This plate rises with the lift and closes the robot's dry column below the turning head. Radii are from the turning axis, heights from its seat on the turning gear.

- Gear: case 110 mm across, eight holes for M4 on a 100 mm circle, the rear one unusable; its 86 mm output turns through the plate.
- Hung below: a sleeve of 227 mm bore, and a drip tray on six M4 on a 256 mm circle.
- Head: a housing of 300 mm bore turns round the plate, from 5 mm up. Splashes must not get in.
- With the lift down, fixed rails and a bearing block rise to 6 mm, within 56 mm either side of the front centre line, at radii of 57 to 102 mm. Their spine, 104 mm in radius, ends at −8 mm.
- The turn's end stop, on two M6, takes 2.4 kN at 128 mm radius (2 × 9 J / 7.5 mm, to be tested).
- The turn's home sensor sits on top at 128 mm radius, on one M3. Its plug needs a 16 mm hole, which also passes an earth wire to an M4 screw on the plate.

200 a year.

Nearly everything that meets this plate is round and must share one axis, so it is turned, from 6061-T6, and anodised black, but for a masked spot under the earth wire's lug and the six M3 threads, which are masked too, as the sleeve is earthed through their screws. It is 298 mm across and 8 mm thick.

Underneath, a 2 mm rim centres it on the gear's case. A ring 12 mm deep and 226.9 mm across centres the sleeve, with an O-ring groove and six radial M3 threads. Its 212 mm bore passes the spine with 2 mm to spare. The threads run through into the column below the O-ring, which therefore can't keep water out of the six screw holes. So each screw is tightened dry, as its toothed washer earths the sleeve, and sealant is then laid round its washer and head, no higher than the head, as the tray is lifted past it afterwards. Whenever the sleeve has been off, the sealant is laid anew.

The edge runs 1 mm inside the head's housing and rises to 12 mm, so the two overlap by 7 mm as a labyrinth. The raised rim also seats a lip seal behind that gap.

A window 124 mm wide lets in the rails' ends and the bearing block. Without it the lift would stop at least 6 mm short.

Seven counterbored M4 holes fix the plate through the gear. The end stop's torque, 2.4 kN × 128 mm = 307 N m, is more than their friction holds: 7 × 3 kN × 0.15 × 50 mm = 158 N m with stainless screws. A hit at full speed therefore turns the plate on the gear, by up to 1 mm at the screws or 1.1°, until they bear, as plate and gear both have 4.5 mm holes. Shared evenly, that loads each screw with 2.4 kN × 128 / 50 / 7 = 880 N, or 100 MPa in shear. After such a hit the head, which covers the screws, must be lifted off, the screws tightened again and the turn's positions taught anew.

The part in build123d (millimetres):

```python
"""Deck. Its rim runs inside the head housing as a labyrinth against splashes, and carries the turn seal; an O-ring seals the sleeve's top, above its screws."""

import math
from build123d import *

CLEARANCE = {2: 2.4, 2.5: 2.9, 3: 3.4, 4: 4.5, 5: 5.5, 6: 6.6}
COUNTERBORE = {3: 6.5, 4: 8, 5: 10, 6: 11}
SUNK = {4: 4.5, 5: 5.5, 6: 6.5}  # puts a cap head just under the face
PILOT_PLAY, LEAD_IN = 0.04, 0.5  # added to the rim's bore, round the gear's case; chamfer at its mouth
MID_GAP = 1.5
MID_GROOVE = 2.5
RIM_SEAL_SEAT = 4.5
SENSOR_SCREW = 8.5
TURN_GEAR_Z = 401
TURN_GEAR_D = 110
TURN_GEAR_H = 25
TURN_GEAR_PCD = 100
TURN_OUTPUT_D = 86
DECK_D, DECK_T, DECK_LIP, DECK_SPIGOT, DECK_SPIGOT_BORE, TURN_STOP_R = 298, 8, 4, 12, 212, 128
DECK_Z = TURN_GEAR_Z + TURN_GEAR_H
DECK_WINDOW_W, DECK_WINDOW_EDGE, SLEEVE_SEAL_DROP, SLEEVE_SCREW_DROP = 124, 1, 3, 7.5
TURN_HOME, DECK_LEAD_R, DECK_LEAD_ANGLE, DECK_EARTH_ANGLE = 15, 92, 36, 58
CAGE_SCREW_X = 32
CENTRING_RIM = 2
SLEEVE_D = 231
SLEEVE_WALL = 2
SLEEVE_Z = 84
SLEEVE_BORE = SLEEVE_D - 2 * SLEEVE_WALL
TRAY_PCD = 256
HOUSING_D = 306
HOUSING_WALL = 3
HOUSING_BORE = HOUSING_D - 2 * HOUSING_WALL
UP = (0, 0, 1)
STAND, HANG = (Align.CENTER, Align.CENTER, Align.MIN), (Align.CENTER, Align.CENTER, Align.MAX)
CUT = Mode.SUBTRACT


def polar(radius, angle, centre=(0, 0)):
    return centre[0] + radius * math.cos(math.radians(angle)), centre[1] + radius * math.sin(math.radians(angle))


def bolt_circle(pcd, count, start=0, centre=(0, 0)):
    return [polar(pcd / 2, start + k * 360 / count, centre) for k in range(count)]


def moved(points, by):
    return [(x + by[0], y + by[1]) for x, y in points]


def seat(point, way):
    """A place on a face, with its z pointing out of the metal."""
    return Location(Plane(origin=point, z_dir=way))


def on(points, z, way=UP):
    return [seat((x, y, z), way) for x, y in points]


def around(radius, z, angles):
    return [seat((*polar(radius, a), z), (*polar(1, a), 0)) for a in angles]


TURN_GEAR_HOLES = bolt_circle(TURN_GEAR_PCD, 8, 90)
DECK_HOLES = TURN_GEAR_HOLES[1:]  # the belt passes under the eighth
CAGE_HOLES = [(side * CAGE_SCREW_X, 0) for side in (-1, 1)]
CAGE_SCREWS = moved(CAGE_HOLES, (0, TURN_STOP_R))
DECK_LEAD_AT, DECK_EARTH_AT = polar(DECK_LEAD_R, DECK_LEAD_ANGLE), polar(DECK_LEAD_R, DECK_EARTH_ANGLE)
SLEEVE_ANGLES = range(30, 390, 60)
SLEEVE_HOLES, SLEEVE_THREADS = (around(SLEEVE_D / 2, top - SLEEVE_SCREW_DROP, SLEEVE_ANGLES) for top in (DECK_Z - SLEEVE_Z, 0))
TRAY_HOLES = bolt_circle(TRAY_PCD, 6)
TURN_SENSOR = Rot(0, 0, TURN_HOME - 90) * Pos(0, TURN_STOP_R)


def disc(d, z0, z1, at=((0, 0),), mode=Mode.ADD):
    with Locations(*[(x, y, z0) for x, y in at]):
        Cylinder(d / 2, z1 - z0, align=STAND, mode=mode)


def across(width, middle=0):
    return middle - width / 2, middle + width / 2


def pad(outline, z0, z1, mode=Mode.ADD):
    extrude(Pos(0, 0, z0) * outline, z1 - z0, dir=UP, mode=mode)


def turned(profile, mode=Mode.ADD):
    """Revolves (diameter, z) corners about Z."""
    with BuildSketch(Plane.XZ) as section:
        Polygon(*[(d / 2, z) for d, z in profile], align=None)
    revolve(section.sketch, Axis.Z, mode=mode)


def drill(seats, d, depth, point=False):
    with Locations(*seats):
        Cylinder(d / 2, depth, align=HANG, mode=CUT)
        if point:
            with Locations((0, 0, -depth)):
                Cone(0, d / 2, 0.3 * d, align=HANG, mode=CUT)


def counterbore(seats, thread, sunk, depth):
    drill(seats, COUNTERBORE[thread], sunk)
    drill(seats, CLEARANCE[thread], depth)


def deck_window():
    """The rails' ends and the steady block stand in it when the lift is down."""
    with BuildSketch() as window:
        Circle(DECK_SPIGOT_BORE / 2 - DECK_WINDOW_EDGE)
        with Locations((0, -TURN_GEAR_D / 2 - DECK_WINDOW_EDGE)):
            Rectangle(DECK_WINDOW_W, DECK_D, align=(Align.CENTER, Align.MAX), mode=Mode.INTERSECT)
        fillet(window.vertices(), 6.5)
    return window.sketch


spigot, bore, gear, seal = SLEEVE_BORE - 0.1, TURN_OUTPUT_D + 2, TURN_GEAR_D + PILOT_PLAY, HOUSING_BORE - 2 * RIM_SEAL_SEAT
root, (low, high) = SLEEVE_BORE - 2 * MID_GAP, across(MID_GROOVE, -SLEEVE_SEAL_DROP)
with BuildPart() as deck:
    turned([(bore, 0), (gear, 0), (gear, LEAD_IN - CENTRING_RIM), (gear + 2 * LEAD_IN, -CENTRING_RIM), (gear + 8, -CENTRING_RIM), (gear + 12, 0),
            (DECK_SPIGOT_BORE, 0), (DECK_SPIGOT_BORE, -DECK_SPIGOT), (spigot - 2, -DECK_SPIGOT), (spigot, 2 - DECK_SPIGOT),
            (spigot, low), (root, low), (root, high), (spigot, high),
            (spigot, 0), (DECK_D - 3, 0), (DECK_D, 1.5), (DECK_D, DECK_T + DECK_LIP), (seal, DECK_T + DECK_LIP), (seal, DECK_T), (bore, DECK_T)])
    pad(deck_window(), -CENTRING_RIM, DECK_T, CUT)
    counterbore(on(DECK_HOLES, DECK_T), 4, SUNK[4], DECK_T)
    drill(SLEEVE_THREADS, 3, 11)  # open to the column below the O-ring: sealant goes round each tightened screw's washer and head
    disc(4, 0, DECK_T, [*TRAY_HOLES, DECK_EARTH_AT], CUT)
    disc(6, 0, DECK_T, CAGE_SCREWS, CUT)
    drill([TURN_SENSOR * Pos(SENSOR_SCREW, 0, DECK_T)], 3, DECK_T)
    disc(16, 0, DECK_T, [DECK_LEAD_AT], CUT)  # passes the home sensor's plug and the earth wire

result = deck.part
```
